- Watertight housing for a survey boat's satellite receiver, radio modem and battery.
- Datum: middle of the underside; x aft, y starboard, z up.
- Room: a plate 100 mm wide from x = -98; the heads of the profiler's screws begin at x = 113.
- Below: M6 studs at x = 18, y = ±33; M4 pegs at x = -5 and 41, y = -33.
- Inside: clinched standoffs (4.2 mm holes) at -75/±31, -37/±31, -25/±24.5, 1/±24.5 and 33/±14; board 98 x 72 mm centred on x = -31; battery 38 x 70 x 38 mm at x = 66.
- Front wall: 6.5 mm aerial jack at y = 0, z = 59; M16 x 1.5 socket at y = -22, z = 50.
- Starboard wall: M16 x 1.5 socket at x = -34, z = 46; TNC jack, 12.7 mm with a flat, at x = 44, z = 48, for a 3 mm panel.
- Top: lid on six M3 screws, x = -86, 15, 86, y = ±45; 2 mm seal cord.
- Rain and spray; 1,500 a year.

Threaded ports in two walls, a sealing face and a flat floor for clinched parts would all need machining even on a casting. So the box is milled from solid 6061-T6, 182 x 100 x 65 mm.

The walls are 5.5 mm thick, which gives the M16 sockets 5.5 / 1.5 = 3.7 turns of thread. The TNC jack clamps a thinner panel, so its seat is spot-faced from outside down to 3 mm, and a D-shaped hole stops it turning. The floor is 3 mm.

The seal has to pass inside all six lid screws, or water would creep down their threads. So the pocket has 14 mm corner radii and steps in by 6.8 mm at the two middle screws, and the groove follows it. At 1.55 mm deep, the groove squeezes the 2 mm cord by 22 %.

The screw holes are blind, with 9 mm of thread.

The box has to breathe. Without a vent, air at 50 °C that spray cools to 20 °C falls by 101 x 30 / 323 = 9 kPa, which can draw water in past the seals. So a 3 mm hole goes through the port wall at x = -57, z = 50, and a 12 mm membrane vent is stuck over it, in a dimple 13 mm wide and 0.8 mm deep.

CAD program (FreeCAD, mm):

```python
"""Box."""

import math
import FreeCAD as App
import Part
from FreeCAD import Vector

BOX_L = 182
BOX_W = 100
BOX_H = 65
BOX_R = 3
BOX_WALL = 5.5
BOX_FLOOR = 3
BOX_CORNER = 14
LID_SCREW_X = (-86, 15, 86)
LID_SCREW_Y = 45
LID_GROOVE = (2.75, 2.5, 1.55)
VENT = (-57, 50, 13, 0.8)  # x, z, diameter and depth of the dimple in the port wall
VENT_HOLE = 3  # through the middle of the dimple, under the stick-on membrane
WHIP_Z = 59
CHARGE_PORT = (-22, 50)  # (y, z) on the front wall
SENSOR_SOCKET, GNSS_SOCKET, M12_NECK = (-34, 46), (44, 48), 16  # (x, z) on the starboard wall
TNC_NECK = 12.7
TNC_FLAT = 5.55
TNC_PLAY, TNC_PANEL, TNC_SPOT = 0.1, 3, 24  # the D-hole's play a side; the wall is spot-faced down to the panel that the jack clamps
KNOB_X, KNOB_Y, PEG_X = 18, 33, 23
STANDOFF_D = 4.2
RECEIVER_X = -56
RECEIVER_HOLES = (38, 62)
MODEM_X = -12
MODEM_HOLES = (26, 49)
HOLDER_X = 33
HOLDER_Y = 14
SIDES = (-1, 1)


def whole(half):
    return half + [(x, -y, r) for x, y, r in half[::-1] if y]


def oblong(x0, x1, y0, y1, r):
    return [(x1, y0, r), (x1, y1, r), (x0, y1, r), (x0, y0, r)]


def headings(corners):
    """Each corner with its radius and the directions in and out of it."""
    points = [Vector(x, y, 0) for x, y, _ in corners]
    return [(p, c[2], (p - a).normalize(), (b - p).normalize()) for a, p, b, c in zip(points[-1:] + points, points, points[1:] + points[:1], corners)]


def inset(corners, by):
    moved = []
    for p, r, a, b in headings(corners):
        q = p + Vector(0, 0, 1).cross(a + b) * (by / (1 + a.dot(b)))
        moved.append((q.x, q.y, max(r - math.copysign(1, a.cross(b).z) * by, 0.3)))
    return moved


def arcs(corners):
    """Start, middle and end of the arc at each corner."""
    found = []
    for p, r, a, b in headings(corners):
        half = math.acos(a.dot(b)) / 2
        reach = r * math.tan(half)
        found.append((p - a * reach, p + (b - a).normalize() * (r * (1 / math.cos(half) - 1)), p + b * reach))
    return found


def outline(corners, z=0):
    bends, edges = arcs(corners), []
    for (start, middle, end), following in zip(bends, bends[1:] + bends[:1]):
        edges += [Part.Arc(start, middle, end).toShape(), Part.LineSegment(end, following[0]).toShape()]
    wire = Part.Wire(edges)
    wire.translate(Vector(0, 0, z))
    return wire


def prism(corners, z, height):
    return Part.Face(outline(corners, z)).extrude(Vector(0, 0, height))


def rod(start, end, d):
    way = Vector(end) - Vector(start)
    return Part.makeCylinder(d / 2, way.Length, Vector(start), way)


def block(x0, x1, y0, y1, z0, z1):
    return Part.makeBox(x1 - x0, y1 - y0, z1 - z0, Vector(x0, y0, z0))


def grid(at, span):
    return [(at[0] + i * span[0] / 2, at[1] + j * span[1] / 2) for i in SIDES for j in SIDES]


BOX_EDGE = oblong(-BOX_L / 2, BOX_L / 2, -BOX_W / 2, BOX_W / 2, BOX_R)
BOX_HALF = [(BOX_L / 2 - BOX_WALL, BOX_W / 2 - BOX_WALL, BOX_CORNER), *((LID_SCREW_X[1] + dx, BOX_W / 2 - BOX_WALL - dy, 10) for dx, dy in ((16, 0), (0, 8), (-16, 0))),
            (BOX_WALL - BOX_L / 2, BOX_W / 2 - BOX_WALL, BOX_CORNER)]
BOX_POCKET = whole(BOX_HALF)  # it passes inside the lid's screws
LID_SCREWS = [(x, side * LID_SCREW_Y) for x in LID_SCREW_X for side in SIDES]
PILLARS = grid((RECEIVER_X, 0), RECEIVER_HOLES) + grid((MODEM_X, 0), MODEM_HOLES)
HOLDER_SCREWS = [(HOLDER_X, side * HOLDER_Y) for side in SIDES]
KNOB_STUDS = [(KNOB_X, side * KNOB_Y) for side in SIDES]
PEGS = [(KNOB_X + side * PEG_X, -KNOB_Y) for side in SIDES]
FLOOR_HOLES = [(PILLARS + HOLDER_SCREWS, STANDOFF_D), (KNOB_STUDS, 6), (PEGS, 4)]  # for self-clinching standoffs and studs
LID_THREAD = 9
SMA_PORT = Vector(-BOX_L / 2, 0, WHIP_Z)
CHARGER_PORT = Vector(-BOX_L / 2, *CHARGE_PORT)
PROFILER_PORT = Vector(SENSOR_SOCKET[0], BOX_W / 2, SENSOR_SOCKET[1])
TNC_PORT = Vector(GNSS_SOCKET[0], BOX_W / 2, GNSS_SOCKET[1])
AFT, INBOARD = Vector(1, 0, 0), Vector(0, -1, 0)  # into the box from the front and starboard walls
WALL_HOLES = [(SMA_PORT, AFT, 6.5), (CHARGER_PORT, AFT, M12_NECK), (PROFILER_PORT, INBOARD, M12_NECK)]  # the M12 sockets screw into M16 x 1.5
TNC_SINK = BOX_WALL - TNC_PANEL


def d_shape(at, d, flat, depth):
    """A round through the starboard wall with a flat toward -z."""
    return rod(at, at + INBOARD * depth, d).cut(block(at.x - d, at.x + d, at.y - depth - 1, at.y + 1, at.z - d, at.z - flat))


middle, width, depth = LID_GROOVE
box = prism(BOX_EDGE, 0, BOX_H)
box = box.cut(prism(BOX_POCKET, BOX_FLOOR, BOX_H))
groove = prism(inset(BOX_POCKET, -middle - width / 2), BOX_H - depth, depth)
groove = groove.cut(prism(inset(BOX_POCKET, width / 2 - middle), BOX_H - depth, depth))
box = box.cut(groove)
for x, y in LID_SCREWS:  # M3
    box = box.cut(rod((x, y, BOX_H - LID_THREAD), (x, y, BOX_H), 3))
    box = box.cut(rod((x, y, BOX_H - LID_THREAD - 2), (x, y, BOX_H), 2.5))
for places, d in FLOOR_HOLES:
    for x, y in places:
        box = box.cut(rod((x, y, 0), (x, y, BOX_FLOOR), d))
for port, way, d in WALL_HOLES:
    box = box.cut(rod(port, port + way * (BOX_WALL + 1), d))
box = box.cut(rod(TNC_PORT, TNC_PORT + INBOARD * TNC_SINK, TNC_SPOT))
box = box.cut(d_shape(TNC_PORT, TNC_NECK + 2 * TNC_PLAY, TNC_FLAT + TNC_PLAY, BOX_WALL + 1))
box = box.cut(rod((VENT[0], -BOX_W / 2, VENT[1]), (VENT[0], VENT[3] - BOX_W / 2, VENT[1]), VENT[2]))
box = box.cut(rod((VENT[0], -BOX_W / 2, VENT[1]), (VENT[0], BOX_WALL + 1 - BOX_W / 2, VENT[1]), VENT_HOLE))

result = box.removeSplitter()
Part.show(result)
```
